A tote robot needs an adjustable carrier for the stop in front of its totes, 400 a year. In mm from the floor under the axle (x right, y rearward, z up): it lies on a bracket at z 255 that is 56 wide and ends at y -172, held by four M4 screws at x ±20, y -82 and -102. The stop, 32 wide and 28 long, stands on top at x 51 and takes two M4 screws from below, 16 apart. Its rear face must be settable from 610 to 710 ahead of the totes' back stops, which are at y 333, in steps of 20. A full tote may be set down on the stop by mistake: 400 N, 24.5 ahead of its rear face. Totes come down to z 293, and 25 must stay free beneath them.

Rows of holes are the simplest adjustment that can't slip: seven pairs, 20 mm apart. Two neighbouring pairs are always in use, which gives six positions from 610 to 710.

Stiffness and strength come from thickness alone, since the strip must stay flat and low. The worst case is the stop furthest forward. A row of holes then lies at y -182, just ahead of the bracket, and the tote presses 219.5 mm ahead of it: 400 x 219.5 = 88 Nm. The section there is 56 mm less two 4.5 mm holes, 8 mm thick, so the stress is 88,000 / 501 = 175 MPa. S355 yields at twice that; 6 mm would reach 311 MPa.

Its top is at z 263, 30 mm under the lowest tote. The front end swings to the right and narrows to the stop's own 32 mm, with radii up to 15 mm in the outline. The blank is laser-cut, and the small holes are drilled in a jig. Black-grey powder coat protects it.

The part in CadQuery (millimetres):

```python
"""Strip. Its rows of holes set the front stop 610 to 710 from the back stops, in steps of 20."""

import cadquery as cq

STRIP_X, STRIP_Z, STRIP_REAR, STRIP_FRONT, STRIP_HOLE_X, STRIP_HOLE_Y, STRIP_PITCH, STRIP_HOLES = 28, 255, -48, -320, 20, -62, 20, 7
STRIP_T = 8
STOPPER_X = 51
STOPPER_W = 32
STOPPER_Y = -385
STOPPER_L = 28
CLEAR = {3: 3.4, 4: 4.5, 5: 5.5, 6: 6.6, 8: 9}
SIDES = (-1, 1)


def prism(corners, start, end):
    """Extrudes an outline along z from corners (x, y, radius)."""
    body = cq.Workplane("XY", origin=(0, 0, start)).polyline([c[:2] for c in corners]).close().extrude(end - start)
    for x, y, radius in corners:
        corner = cq.selectors.NearestToPointSelector((x, y, (start + end) / 2))
        body = body.edges("|Z").edges(corner).fillet(radius)
    return body


STOPPER_SCREWS = [(STOPPER_X + i * 8, STOPPER_Y + STOPPER_L / 2) for i in SIDES]

x0, x1, heel = STOPPER_X - STOPPER_W / 2, STOPPER_X + STOPPER_W / 2, STOPPER_Y + STOPPER_L
part = prism([(-STRIP_X, STRIP_REAR, 3), (-STRIP_X, STRIP_FRONT, 6), (STRIP_X - 8, STRIP_FRONT, 10), (x0, heel + 12, 15), (x0, STOPPER_Y, 2), (x1, STOPPER_Y, 2), (x1, heel + 20, 15),
              (STRIP_X, STRIP_FRONT + 40, 15), (STRIP_X, STRIP_REAR, 3)], STRIP_Z, STRIP_Z + STRIP_T)

result = (
    part.faces(">Z").workplane(origin=(0, 0, 0))
    .pushPoints([(s * STRIP_HOLE_X, STRIP_HOLE_Y - k * STRIP_PITCH) for k in range(STRIP_HOLES) for s in SIDES])
    .hole(CLEAR[4])
    .pushPoints([(0, STRIP_FRONT + 24)])
    .hole(10)
    .pushPoints(STOPPER_SCREWS)
    .hole(CLEAR[4])
)
```
